- Middle section of a small servo's case; it locates motor, sensor and gears. 200,000 a year, -10 to 60 °C.
- Heights from the servo's base, y from its centre, mm. Must pass a 41 × 20.5 opening.
- Top case seats at 24, outline 19.8 × 40.2, wall 1.0. Its sockets slip over the tops of both gear pins in the last 1.6 of its way down. Cover seats at 4, lip 0.8 high. Four 2 mm screws pass at 15.4 × 35.8.
- Lead end: press a 6.4 wide rubber relief down to 3.7.
- y -10.2: motor 17 × 18, face at 22, pilot 5 × 1, M1.6 screws at x ±5, pinion 3.6 across up to 25. Above, a 1.2 pin from 25.8, inside a gear hollow 7.0 across, 27.6 high.
- y -1.2: 1.2 pin from 22.5. Gear 15.6 across from 23.5, recess 2.7 × 0.5, gate stubs 0.5 proud at radius 2.8.
- y 10.2: turning ring, bore 5.0, from 25.4, side load 55 N. Below, sensor 13 × 5.5, face at 21, neck 6, shaft 3, lug 1.6 × 1 at y 15.6.

All gear centres depend on this piece, so it is one moulding in glass-filled PBT, which stays stiff at 60 °C and takes up little water. The mould parts at the lower seam.

A 1.2 mm deck separates motor from gears. A hood over the pinion holds the short pin; its side toward the middle is open, so the large gear reaches the pinion. A low boss centres that gear, and a groove 0.4 mm deep clears its gate stubs.

The ring runs on a hollow boss of 4.94 mm, with 0.06 mm of play. At its foot 55 N × 3.35 mm over 9.2 mm³ gives 20 MPa.

Two clips, 0.9 mm thick, hold the sensor. They bend 0.35 mm over 6.6 mm, about 1.1% strain. Crush ribs grip its neck and lug without play. Eight dowels rise to 26.1 mm and centre the top case before it meets the pins. A tongue presses on the relief.

The part in FreeCAD (millimetres):

```python
"""Middle case."""

import FreeCAD as App
import Part
from FreeCAD import Vector
from math import radians, sqrt, tan

STAGES = [(0.3, 9, 51, 20, 0.45, 0, 0.18),  # module, teeth of pinion and wheel, pressure angle, profile shift (+ pinion, - wheel), thinning of pinion's and wheel's teeth in modules
          (0.3, 10, 50, 25, 0.3, -0.05, 0.2), (0.4, 10, 35, 25, 0.3, -0.1, 0.2), (0.4, 16, 41, 22.5, 0.2, 0.15, -0.05)]
CENTRES = [module * (pinion + wheel) / 2 for module, pinion, wheel, *_ in STAGES]
OUTPUT_Y = 10.2
CENTRE_Y = OUTPUT_Y - CENTRES[3]
MOTOR_Y = CENTRE_Y - CENTRES[0]
CASE_W, CASE_L, CASE_R = 19.8, 40.2, 1.2  # at the upper seam; the draft widens it downward
DRAFT = 0.5
UPPER_SEAM = 24.0
LOWER_SEAM = 4.0
FLARE = (UPPER_SEAM - LOWER_SEAM) * tan(radians(DRAFT))
SEAM_R = 0.15
WALL, TOP_WALL, FLOOR_T = 1.2, 1.0, 1.0
LIP_H = 0.8
SKIRT = 0.8
SEAM_GAP = 0.1
LEAD_IN, ROOT_R = 0.3, 0.4  # chamfers at seats and radii in inside corners
SCREW_PITCH = (15.4, 35.8)  # four case screws from below
SCREW_HOLE = 2.2
POST_R = 2.0
FIT_PLAY, CRUSH, CRUSH_R, CRUSH_RIBS = 0.12, 0.03, 0.4, 6  # a ribbed seat's play, how far its crush ribs stand into what they hold, their radius and number
DECK_Z, DECK_T, DECK_RIM = 23.2, 1.2, 0.65
DECK_UNDER = DECK_Z - DECK_T
GUIDE_R, GUIDE_Z, GUIDE_LEAD_IN, GUIDE_PLAY = 0.9, 26.1, 0.4, 0.01  # dowels that centre the top case by its walls before it meets the pins
GUIDE_SPACING = 8.6, 29.0  # of the pairs at the ends and at the sides
HOOD_R, HOOD_BORE, HOOD_FRONT, HOOD_NOSE_R, HOOD_UNDER, HOOD_Z = 3.2, 4.0, 0.8, 1.7, 25.3, 27.5
FIRST_SLIDE, NEST_R, NEST_H = 0.8, 1.25, 0.5  # the first gear is lowered this far off its pin, slid under the hood, and drops on a boss that centres it
BOSS_D, BOSS_PLAY, BOSS_BORE, BOSS_Z, THRUST_R, THRUST_Z = 5.0, 0.06, 3.3, 27.8, 3.6, 25.3
CLIP_W, CLIP_T, CLIP_BARB, CLIP_NOSE, CLIP_WINDOW = 3.0, 0.9, 0.4, 1.4, (1.3, 3.4)
END_PLAY = 0.1
FIRST_Z = 23.5
FIRST_GATE_R = 2.8
GROOVE_W = 1.6
GROOVE_DEEP = 0.4
PIN_SEAT = 1.19
LONG_PIN_Z = 22.5
SHORT_PIN_Z = 25.8
MOTOR_L = 18.0
MOTOR_BOSS_D = 5.0
MOTOR_SCREW_D = 1.6
MOTOR_SCREW_PITCH = 10.0
POT_Z, POT_D, POT_H, POT_NECK_D = 21.0, 13.0, 5.5, 6.0
POT_LUG_Y = 5.4
POT_LUG = (1.6, 1.0)
CLIP_X, CLIP_Z = POT_D / 2 + 0.05, POT_Z - POT_H - END_PLAY  # where the clips catch it
CLIP_ROOT_X = CLIP_X + (DECK_UNDER - CLIP_Z) * tan(radians(DRAFT))
BOARD_T = 1.0
BOARD_Z = DECK_UNDER - MOTOR_L - BOARD_T
WIRE_D = 1.3
WIRE_Z = BOARD_Z - WIRE_D / 2  # it leaves low, from the solder side, so that the servo tilts into a frame opening of 41 x 20.5
NECK_W = 6.4
NECK_H = 2 * (WIRE_Z - FLOOR_T)


def edges_at(shape, z):
    return [e for e in shape.Edges if abs(e.CenterOfMass.z - z) < 1e-4]


def four_points(pitch_x, pitch_y, z=0):
    return [Vector(sx * pitch_x / 2, sy * pitch_y / 2, z) for sx in (-1, 1) for sy in (-1, 1)]


def segments(points):
    return [Part.LineSegment(a, b).toShape() for a, b in zip(points, points[1:])]


def case_outline(z, inset, post_r=0):
    """The case's outline at height z, set in by inset, less the four corner posts round the screws."""
    x, y = CASE_W / 2 - inset, CASE_L / 2 - inset
    if post_r:
        cx, cy = SCREW_PITCH[0] / 2, SCREW_PITCH[1] / 2
        m = post_r / sqrt(2)
        corner = [(x, cy - post_r), (cx, cy - post_r), (cx - m, cy - m), (cx - post_r, cy), (cx - post_r, y)]
    else:
        r = CASE_R - inset
        m = r - r / sqrt(2)
        corner = [(x, y - r), (x - m, y - m), (x - r, y)]
    corners = []
    for sx, sy in ((1, 1), (-1, 1), (-1, -1), (1, -1)):
        points = [Vector(sx * px, sy * py, z) for px, py in corner]
        corners.append(points if sx == sy else points[::-1])
    middle_point = len(corner) // 2  # of the corner's arc
    edges = []
    for i, points in enumerate(corners):
        edges += segments([corners[i - 1][-1]] + points[:middle_point])
        edges.append(Part.Arc(*points[middle_point - 1:middle_point + 2]).toShape())
        edges += segments(points[middle_point + 1:])
    return Part.Wire(edges)


def case_prism(z0, z1, inset, post_r=0, angle=DRAFT, end_r=0):
    """The case's outline drawn from z0 to z1, narrowing by its draft, its edge at z1 rounded by end_r."""
    taper = (z1 - z0) * tan(radians(angle))
    end = case_outline(z1, inset + taper, post_r + taper if post_r else 0)
    prism = Part.makeLoft([case_outline(z0, inset, post_r), end], True, True)
    if end_r:
        prism = prism.makeFillet(end_r, edges_at(prism, z1))
    return prism


def tip_radius(module, teeth, shift, *_):
    return module * (teeth / 2 + 1 + shift)


def wheel_of(stage):
    module, _, teeth, pressure_angle, shift, _, thinning = STAGES[stage]
    return module, teeth, -shift, pressure_angle, thinning


def ribbed_seat(z, diameter, depth):
    """A seat on the output's axis, open downward. Its wall has draft; its straight crush ribs, each with a narrow land, hold a round part without play."""
    radius = (diameter + FIT_PLAY) / 2
    base = Vector(0, OUTPUT_Y, z)
    seat = Part.makeCone(radius + depth * tan(radians(DRAFT)), radius, depth, base)
    rib = Part.makeCylinder(CRUSH_R, depth, base + Vector(diameter / 2 - 1.5 * CRUSH + CRUSH_R, 0, 0))
    seat = seat.cut([rib.rotated(base, Vector(0, 0, 1), i * 360 / CRUSH_RIBS) for i in range(CRUSH_RIBS)])
    return seat.fuse(Part.makeCylinder(diameter / 2 - CRUSH, depth, base)).removeSplitter()


height, nest_z = UPPER_SEAM - LOWER_SEAM, FIRST_Z + NEST_H - END_PLAY
guide_inset = 2 * (TOP_WALL + GUIDE_PLAY + GUIDE_R)

# Guide, drafted like the top case's wall; its full radius lies at the seam
guide = Part.makeCone(*(GUIDE_R + (UPPER_SEAM - z) * tan(radians(DRAFT)) for z in (DECK_Z, GUIDE_Z)), GUIDE_Z - DECK_Z, Vector(0, 0, DECK_Z))
guide = guide.makeChamfer(GUIDE_LEAD_IN, edges_at(guide, GUIDE_Z))

# Hollow journal of the output gear, its thrust collar relieved for the first gear
boss = Part.makeCylinder(THRUST_R, THRUST_Z - DECK_Z, Vector(0, OUTPUT_Y, DECK_Z))
boss = boss.cut(Part.makeCylinder(tip_radius(*wheel_of(0)) + 0.1, THRUST_Z - DECK_Z, Vector(0, CENTRE_Y + FIRST_SLIDE, DECK_Z)))
boss = boss.fuse(Part.makeCylinder((BOSS_D - BOSS_PLAY) / 2, BOSS_Z - DECK_Z, Vector(0, OUTPUT_Y, DECK_Z))).removeSplitter()
boss = boss.makeChamfer(LEAD_IN, edges_at(boss, BOSS_Z))

# Hood, stands over the motor's pinion and carries the short pin
hood = Part.makeCone(HOOD_R, HOOD_R - 0.1, HOOD_Z - DECK_Z, Vector(0, MOTOR_Y, DECK_Z))
front_y, back_y = MOTOR_Y + HOOD_FRONT, MOTOR_Y - 2 * HOOD_R
side = [(front_y, DECK_Z), (front_y - (HOOD_Z - DECK_Z) * tan(radians(DRAFT)), HOOD_Z), (back_y, HOOD_Z), (back_y, DECK_Z), (front_y, DECK_Z)]
side = Part.Face(Part.makePolygon([Vector(-2 * HOOD_R, y, z) for y, z in side]))
hood = hood.common(side.extrude(Vector(4 * HOOD_R, 0, 0)))
hood = hood.fuse(Part.makeCylinder(HOOD_NOSE_R, HOOD_Z - HOOD_UNDER, Vector(0, MOTOR_Y, HOOD_UNDER))).removeSplitter()
hood = hood.cut(Part.makeCylinder(HOOD_BORE / 2, HOOD_UNDER - DECK_Z, Vector(0, MOTOR_Y, DECK_Z)))

middle = case_prism(LOWER_SEAM, UPPER_SEAM, -FLARE, end_r=SEAM_R)

# Upper lip, the sunk gear deck and two dowels at each corner
middle = middle.fuse(case_prism(UPPER_SEAM, UPPER_SEAM + LIP_H, TOP_WALL + SEAM_GAP, POST_R + SEAM_GAP, 5)).removeSplitter()
deck = Part.Face(case_outline(DECK_Z, TOP_WALL + SEAM_GAP + DECK_RIM, POST_R + SEAM_GAP + DECK_RIM))
middle = middle.cut(deck.extrude(Vector(0, 0, 2)))
guide_points = four_points(GUIDE_SPACING[0], CASE_L - guide_inset) + four_points(CASE_W - guide_inset, GUIDE_SPACING[1])
middle = middle.fuse([guide.translated(p) for p in guide_points]).removeSplitter()

# Motor room, the rebate for the cover's lip and the tongue that presses on the strain relief
middle = middle.cut(case_prism(LOWER_SEAM, DECK_UNDER, WALL - FLARE, POST_R, end_r=ROOT_R))
middle = middle.cut(Part.Face(case_outline(LOWER_SEAM, SKIRT - FLARE)).extrude(Vector(0, 0, LIP_H)))
tongue_w = NECK_W - 2 * SEAM_GAP
tongue = Part.makeBox(tongue_w, WALL - 2 * SEAM_GAP, LOWER_SEAM + LIP_H - FLOOR_T - NECK_H,
                      Vector(-tongue_w / 2, CASE_L / 2 + FLARE - WALL + SEAM_GAP, FLOOR_T + NECK_H))
middle = middle.fuse(tongue).removeSplitter()

# Screw holes, cored from both ends
for p in four_points(*SCREW_PITCH, LOWER_SEAM + height / 2):
    for direction in (1, -1):
        middle = middle.cut(Part.makeCone(SCREW_HOLE / 2, SCREW_HOLE / 2 + 0.1, height / 2, p, Vector(0, 0, direction)))

# Motor pilot and screw holes, hood and pin seats
motor = Vector(0, MOTOR_Y, DECK_UNDER)
middle = middle.cut(Part.makeCylinder(MOTOR_BOSS_D / 2 + 0.03, DECK_T, motor))
middle = middle.cut(Part.makeCone(MOTOR_BOSS_D / 2 + LEAD_IN, MOTOR_BOSS_D / 2, LEAD_IN, motor))
for x in (-MOTOR_SCREW_PITCH / 2, MOTOR_SCREW_PITCH / 2):
    middle = middle.cut(Part.makeCylinder(MOTOR_SCREW_D / 2 + 0.1, DECK_T, motor + Vector(x, 0, 0)))
middle = middle.fuse(hood).removeSplitter()
middle = middle.fuse(Part.makeCone(NEST_R + LEAD_IN, NEST_R, nest_z - DECK_Z, Vector(0, CENTRE_Y, DECK_Z))).removeSplitter()
for y, mouth, floor in ((CENTRE_Y, nest_z, LONG_PIN_Z), (MOTOR_Y, HOOD_Z, SHORT_PIN_Z)):
    middle = middle.cut(Part.makeCylinder(PIN_SEAT / 2, mouth - floor, Vector(0, y, floor)))
    middle = middle.cut(Part.makeCone(PIN_SEAT / 2, PIN_SEAT / 2 + LEAD_IN, LEAD_IN, Vector(0, y, mouth - LEAD_IN)))

# Groove for the stubs of the first gear's gates
groove_base = Vector(0, CENTRE_Y, DECK_Z - GROOVE_DEEP)
groove = Part.makeCylinder(FIRST_GATE_R + GROOVE_W / 2, GROOVE_DEEP, groove_base)
groove = groove.cut(Part.makeCylinder(FIRST_GATE_R - GROOVE_W / 2, GROOVE_DEEP, groove_base))
groove = groove.makeFillet(LEAD_IN, edges_at(groove, DECK_Z - GROOVE_DEEP))
middle = middle.cut(groove)

# Output boss; under it the potentiometer's collar and lug hole, both with crush ribs and a lead-in, and its two clips
middle = middle.fuse(boss).removeSplitter()
pot = Vector(0, OUTPUT_Y, POT_Z)
middle = middle.fuse(Part.makeCylinder(POT_NECK_D / 2 + WALL, DECK_UNDER - POT_Z, pot)).removeSplitter()
middle = middle.cut(ribbed_seat(POT_Z, POT_NECK_D, DECK_UNDER - POT_Z))
middle = middle.cut(Part.makeCone(POT_NECK_D / 2 + LEAD_IN, POT_NECK_D / 2 - LEAD_IN, 2 * LEAD_IN, pot))
middle = middle.cut(Part.makeCone(BOSS_BORE / 2 + 0.07, BOSS_BORE / 2, BOSS_Z - POT_Z, pot))

lug_y = OUTPUT_Y + POT_LUG_Y
lug_w, lug_l = POT_LUG[0] + FIT_PLAY, POT_LUG[1] + 2 * FIT_PLAY
lug_hole = Part.makeBox(lug_w, lug_l, DECK_T, Vector(-lug_w / 2, lug_y - lug_l / 2, DECK_UNDER))
rib_x = POT_LUG[0] / 2 + CRUSH_R - CRUSH
lug_hole = lug_hole.cut([Part.makeCylinder(CRUSH_R, DECK_T, Vector(x, lug_y, DECK_UNDER)) for x in (-rib_x, rib_x)])
middle = middle.cut(lug_hole)
for x in (CLIP_ROOT_X - CLIP_WINDOW[0], -CLIP_ROOT_X):
    middle = middle.cut(Part.makeBox(*CLIP_WINDOW, DECK_T, Vector(x, OUTPUT_Y - CLIP_WINDOW[1] / 2, DECK_UNDER)))

lug_mouth = []
for rise in (0, LEAD_IN + END_PLAY):  # at 45 degrees
    x = POT_LUG[0] / 2 + LEAD_IN - rise
    y = (POT_LUG[1] + FIT_PLAY) / 2 + LEAD_IN - rise
    lug_mouth.append(Part.makePolygon([Vector(sx * x, lug_y + sy * y, DECK_UNDER + rise)
                                       for sx, sy in ((-1, -1), (1, -1), (1, 1), (-1, 1), (-1, -1))]))
middle = middle.cut(Part.makeLoft(lug_mouth, True, True))

clip = [(CLIP_ROOT_X, DECK_UNDER), (CLIP_X, CLIP_Z), (CLIP_X - CLIP_BARB, CLIP_Z), (CLIP_X - CLIP_BARB, CLIP_Z - 0.3), (CLIP_X + 0.2, CLIP_Z - CLIP_NOSE),
        (CLIP_X + CLIP_T - 0.03, CLIP_Z - CLIP_NOSE), (CLIP_ROOT_X + CLIP_T, DECK_UNDER), (CLIP_ROOT_X, DECK_UNDER)]
clips = []
for side in (1, -1):
    profile = Part.Face(Part.makePolygon([Vector(side * x, OUTPUT_Y - CLIP_W / 2, z) for x, z in clip]))
    clips.append(profile.extrude(Vector(0, CLIP_W, 0)))
middle = middle.fuse(clips).removeSplitter()

result = middle
Part.show(result)
```
